This part shuts one port of an ultra-high vacuum valve. A screw inside a bellows moves it 6.35 mm. Heights are above the seat, when shut.

- Seat: flat, 26 mm across, 7.9 mm hole. The part's 14 x 2.5 FKM O-ring is squeezed 20 to 25% before metal meets.
- Bellows: 316L, 0.1 mm diaphragms, 31.5 mm outside, 21.5 mm inside, lower end at 6 mm. Leak-tight joint.
- Drive: a bronze nut, M12 x 1, its 14.5 mm shoulder at 20.75 mm. The screw's tip, with a 10 mm washer, reaches 11.4 mm below. The nut is tightened to 4 N m last, without twisting the bellows.
- Guide: fixed sleeve, hexagon bore 15 mm across flats, from 13.25 mm up.
- Thrust: 250 N to seal, 4.2 kN at worst.
- 10⁻⁹ mbar outside the bellows, air inside; bakes at 200 °C.
- Enters through a 34 mm bore. Yearly need: 300.

Head and stem are one piece of 316LN bar, turned and then milled, so the bellows weld is its only seam. The nitrogen in the steel adds strength, and its low carbon suits the weld.

The O-ring sits in a dovetail 1.95 mm deep, which gives 0.55 mm of squeeze, or 22%, before the face lands. With its lips rounded the groove's throat is about 2.3 mm, so the 2.5 mm cord can't drop out. A 1 mm cross hole vents each side of the groove, or air would be trapped behind the ring.

The stem is a hexagon of 14.94 mm, with 0.06 mm of play in the sleeve and about 7 mm engaged when shut. It keeps drag in the drive from twisting the bellows. Under the nut's shoulder 4.2 kN on 52 mm² is 81 MPa.

A 3 mm slot in the face, inside the O-ring, takes a blade while the nut is tightened.

The part in CadQuery (millimetres):

```python
"""Poppet."""

from math import cos, radians, sin, tan
import cadquery as cq

EDGE = 0.2
CAP_Z = 24.6
CAP_H = 9
FLANGE_Z = 65.5
FLANGE_T = 6.5
NIP = 0.15  # the gap between body flange and bonnet
BONNET_T = 9.2
BONNET_Z = FLANGE_Z + FLANGE_T + NIP
PITCH = 25.4 / 16
TURNS_TO_SHUT, TURNS_TO_OPEN = 2.5, 1.5
BUSH_THREAD_L = 14.5
GUIDE_AF = 15
GUIDE_DEPTH = 20
BUSH_L = GUIDE_DEPTH + BUSH_THREAD_L
BUSH_Z = BONNET_Z + BONNET_T - BUSH_L
NUT_D = 12
NUT_PITCH = 1
NUT_SHOULDER = 8
NUT_HEAD_D = 14.5
NUT_L = 12
COLLAR_T = 2
END_PLAY = 0.15
WASHER_T = 1
CLIP_T = 0.7
CLIP_H = 1.5
JOURNAL_L = CLIP_H + CLIP_T + WASHER_T + END_PLAY + NUT_L
COLLAR_TOP = JOURNAL_L + COLLAR_T
SCREW_Z = BUSH_Z + GUIDE_DEPTH - TURNS_TO_OPEN * PITCH - COLLAR_TOP
NUT_Z = SCREW_Z + JOURNAL_L - END_PLAY - NUT_L  # off the seat it lies on the washer
NOSE_D, NOSE_H, POPPET_T = 24, 4, 6
SEAT_RING_ID, SEAT_CORD = 14, 2.5  # squeezed 22%, in a groove 84% full
DOVETAIL_MOUTH, DOVETAIL_LIP, DOVETAIL_DEPTH, DOVETAIL_ANGLE = 2.1, 0.2, 1.95, 24
SLOT_L, SLOT_W, SLOT_DEPTH = 10.5, 3, 3  # a blade holds the poppet here while the nut is tightened
GROOVE_VENT, GROOVE_VENT_H = 1, 1.25
STEM_AF, STEM_D, STEM_FOOT = GUIDE_AF - 0.06, 16.9, 6.3
STEM_THREAD_L, STEM_HOLE_DEPTH = 9, 14.5
DOVETAIL_R = (SEAT_RING_ID + SEAT_CORD) / 2
DOVETAIL_FLOOR = DOVETAIL_MOUTH + 2 * DOVETAIL_DEPTH * tan(radians(DOVETAIL_ANGLE))
POPPET_Z = CAP_Z + CAP_H + TURNS_TO_SHUT * PITCH
STEM_TOP = NUT_Z + NUT_SHOULDER - POPPET_Z
BELLOWS_OD = 31.5
LIP_ROOT, LIP_T = 29, 0.5
DRILL_POINT = 140


def turned(*points):
    """A solid of revolution on the axis, from its (radius, height) profile."""
    return cq.Workplane("XZ").polyline(points).close().revolve(360, (0, 0), (0, 1))


# a hexagon with corners on the x axis
corner_r = STEM_AF / 2 / cos(radians(30))
corners = [(corner_r * cos(radians(a)), corner_r * sin(radians(a))) for a in range(0, 360, 60)]
hexagon = cq.Workplane("XY").polyline(corners).close().extrude(STEM_TOP)

stem = (
    cq.Workplane("XY", origin=(0, 0, STEM_FOOT))
    .circle(STEM_D / 2)
    .extrude(STEM_TOP - STEM_FOOT)
    .faces(">Z")
    .chamfer((STEM_D - NUT_HEAD_D) / 2)
    .intersect(hexagon)
)

head = turned(
    (0, 0),
    (NOSE_D / 2 - EDGE, 0),
    (NOSE_D / 2, EDGE),
    (NOSE_D / 2, NOSE_H),
    (LIP_ROOT / 2, NOSE_H),
    (LIP_ROOT / 2, POPPET_T - LIP_T),
    (BELLOWS_OD / 2, POPPET_T - LIP_T),
    (BELLOWS_OD / 2, POPPET_T),
    (STEM_D / 2, POPPET_T),
    (STEM_D / 2, STEM_FOOT),
    (0, STEM_FOOT),
)

# a blind hole that ends in the drill's point, opened out for the thread
drill_r = (NUT_D - NUT_PITCH) / 2
hole_end = STEM_TOP - STEM_HOLE_DEPTH
stem_hole = turned(
    (0, hole_end),
    (drill_r, hole_end + drill_r / tan(radians(DRILL_POINT / 2))),
    (drill_r, STEM_TOP - STEM_THREAD_L),
    (NUT_D / 2, STEM_TOP - STEM_THREAD_L),
    (NUT_D / 2, STEM_TOP),
    (0, STEM_TOP),
)

# keeps the seat O-ring
dovetail = turned(
    (DOVETAIL_R - DOVETAIL_MOUTH / 2, 0),
    (DOVETAIL_R + DOVETAIL_MOUTH / 2, 0),
    (DOVETAIL_R + DOVETAIL_FLOOR / 2, DOVETAIL_DEPTH),
    (DOVETAIL_R - DOVETAIL_FLOOR / 2, DOVETAIL_DEPTH),
)

slot = cq.Workplane("XY").slot2D(SLOT_L, SLOT_W).extrude(SLOT_DEPTH)

# vents each corner of the groove to its own side
vent = cq.Workplane("YZ").center(0, GROOVE_VENT_H).circle(GROOVE_VENT / 2).extrude(NOSE_D)

poppet = (
    head.union(stem)
    .cut(stem_hole)
    .cut(dovetail)
    .faces("<Z")
    .edges("%CIRCLE")
    .filter(lambda e: e.radius() < DOVETAIL_R + DOVETAIL_MOUTH)
    .fillet(DOVETAIL_LIP)
    .cut(slot)
    .cut(vent)
)

result = poppet
```
